Four cables run through the hollow joint of a robot's forearm. On the fixed side a split rubber plug grips them, and something must hold that plug in and squeeze it. The bore's centre is the datum.

- The plug is 36 mm across and 14 mm long, in a seat 12 mm deep with a flat machined face round it. It has to end up flush, 2 mm shorter.
- The cables reach 9 mm from the centre and move a little.
- The housing has two M4 threads, 26 mm either side of the centre.
- A motor's flat side stands 23.5 mm from the centre. Its normal is 60° from the line through the threads.
- Fitted last, by hand, with the cables already in place.
- 300 pieces a year are wanted.

The plug bulges as it is squeezed, so the piece must cover its rim and stay flat between two screws. I use 4 mm S235. A 28 mm hole in the middle leaves 4 mm of the plug's rim covered all round and stands 5 mm clear of the cables.

A round plate that took in both screws would run into the motor. The outline is therefore a rounded lozenge, 69 mm long over the screws and 45 mm across. Turned to the line of the threads, it passes the motor's side with 1 mm to spare. The two holes are 4.5 mm.

The laser cuts all of it in one operation. The piece is then tumbled, because a moving cable may touch the hole's edge, and zinc plated. It is threaded over the cable ends before the plugs are joined.

CAD program (CadQuery, mm):

```python
"""Barrel keeper."""

import cadquery as cq

M4_CLEAR = 4.5
INSERT_4_HOLE = 30
KEEPER_4_PCD = 52
KEEPER_4_THICK = 4

# The lozenge of the barrel insert's keeper
piece = (
    cq.Workplane("XY")
    .polyline([(40, 0), (0, 27), (-40, 0), (0, -27)])
    .close()
    .extrude(KEEPER_4_THICK)
    .edges("|Z and (>X or <X)")
    .fillet(7)
    .edges("|Z and (>Y or <Y)")
    .fillet(21)
)

piece = (
    piece.faces(">Z")
    .workplane(origin=(0, 0, 0))
    .hole(INSERT_4_HOLE - 2)
    .faces(">Z")
    .workplane(origin=(0, 0, 0))
    .pushPoints([(s * KEEPER_4_PCD / 2, 0) for s in (1, -1)])
    .hole(M4_CLEAR)
)

result = piece
```
